Two gripper fingers slide on miniature rails under one common plate, driven by a servo on top of it. Design that plate. What matters most is that rails and servo sit square to each other.

The datum is the servo's output axis and the rails' mounting plane, in mm. The rails are 9 wide and 98 long, centred at y = ±20.5. For the rail at +20.5, M3 screws come from below at x = -36, -16, 4 and 24; the other is turned by 180 degrees. Carriages 20 wide run 2 below the plane.

The servo stands 6 above the plane. It is 28.5 wide in y, with M2.5 threads at x = -31 and 8, y = ±11, and a 20 horn that reaches 3 below its case and carries a pinion, 20 across at the top, which goes on down below the rails' plane. Four posts with M3 threads end at the same level, at (-24, 21), (16, 21), (24, -21) and (-16, -21).

Each finger presses with 120 N, and 370 N if the servo stalls, 60 below the plane. A cover leaves 82 x 62 inside. Per year: 200.

Squareness decides the design. Rails and servo get low fences to lie against, so that screw play can't turn them. I mill the plate from both faces in aluminium 6061-T6 and anodise it.

It is 81 x 61 and 6 thick, as servo and rails are 6 apart. Underneath, fences at y = ±25 touch the outer sides of the rails. They are 1.2 high, which leaves 0.8 above the carriages. On top, two more stand 28.62 apart for the 28.5 servo.

The post screws lie right above the rails, so they are countersunk flush, and the rails go on after them. The lower fences are interrupted there to leave room for the countersinks. The servo's M2.5 heads are sunk 3 mm from below, also out of the fingers' way. The rails' M3 threads go right through the 6 mm. A 21 hole passes horn and pinion.

The part in FreeCAD (millimetres):

```python
"""Rail plate. The rails' mounting plane lies at z = -202, and the servo's output axis at x = y = 0."""

import FreeCAD as App
import Part
from FreeCAD import Vector


def both(size, middle=0):
    return middle - size, middle + size


CLEARANCE = {2: 2.4, 2.5: 2.9, 2.9: 3.4, 3: 3.4, 4: 4.5, 5: 5.5, 6: 6.6, 8: 9}
COUNTERBORE = {2: 4.4, 2.5: 5.2, 2.9: 7, 3: 6.2, 4: 7.8, 5: 9.5, 6: 11, 8: 14.5}

SERVO_W = 28.5
HORN_D = 20
SERVO_SEATS = [(x, y) for x in (-31, 8) for y in both(11)]
RAIL_PLATE_Z, RAIL_PLATE = (-202, -196), (81, 61)
RAIL_Y = 20.5
RAIL_W = 9
RAIL_HOLES = (-36, -16, 4, 24, 44)
FENCE = 1.2
PALM_POSTS = [(turn * x, turn * 21) for turn in (1, -1) for x in (-24, 16)]
RAIL_SEATS = [(turn * x, turn * RAIL_Y) for turn in (1, -1) for x in RAIL_HOLES[:-1]]


def rod(d, z0, z1, x=0, y=0):
    return Part.makeCylinder(d / 2, z1 - z0, Vector(x, y, z0))


def block(xs, ys, zs):
    return Part.makeBox(xs[1] - xs[0], ys[1] - ys[0], zs[1] - zs[0], Vector(xs[0], ys[0], zs[0]))


low, top = RAIL_PLATE_Z
under, over = low - FENCE, top + FENCE

plate = block(both(RAIL_PLATE[0] / 2), both(RAIL_PLATE[1] / 2), (under, top))
plate = plate.makeFillet(3, [e for e in plate.Edges if e.BoundBox.ZLength > 1])

cuts = [block(both(50), both(RAIL_Y + RAIL_W / 2), (under, low))]
for x in both(20):  # the fences leave room for the countersinks
    cuts.append(block(both(10.5, x), both(50), (under, low)))
plate = plate.cut(cuts)

inner, outer = SERVO_W / 2 + 0.06, SERVO_W / 2 + 2
plate = plate.fuse([block((-34, 10), ys, (top, over)) for ys in ((-outer, -inner), (inner, outer))])

holes = [rod(HORN_D + 1, under, over)]

# Servo screws, M2.5, with counterbores from below
for x, y in SERVO_SEATS:
    holes.append(rod(CLEARANCE[2.5], under, over, x, y))
    holes.append(rod(COUNTERBORE[2.5], under, top - 3, x, y))

# Rail plate screws, M3, countersunk from below
d = CLEARANCE[3]
head = 2.24 * 3 + 1
for x, y in PALM_POSTS:
    holes.append(rod(d, under, over, x, y))
    holes.append(Part.makeCone(head / 2, d / 2, (head - d) / 2, Vector(x, y, low - 0.5)))

# Rail screws: M3 threads at their major diameter
for x, y in RAIL_SEATS:
    holes.append(rod(3, under, over, x, y))

result = plate.cut(holes).removeSplitter()
Part.show(result)
```
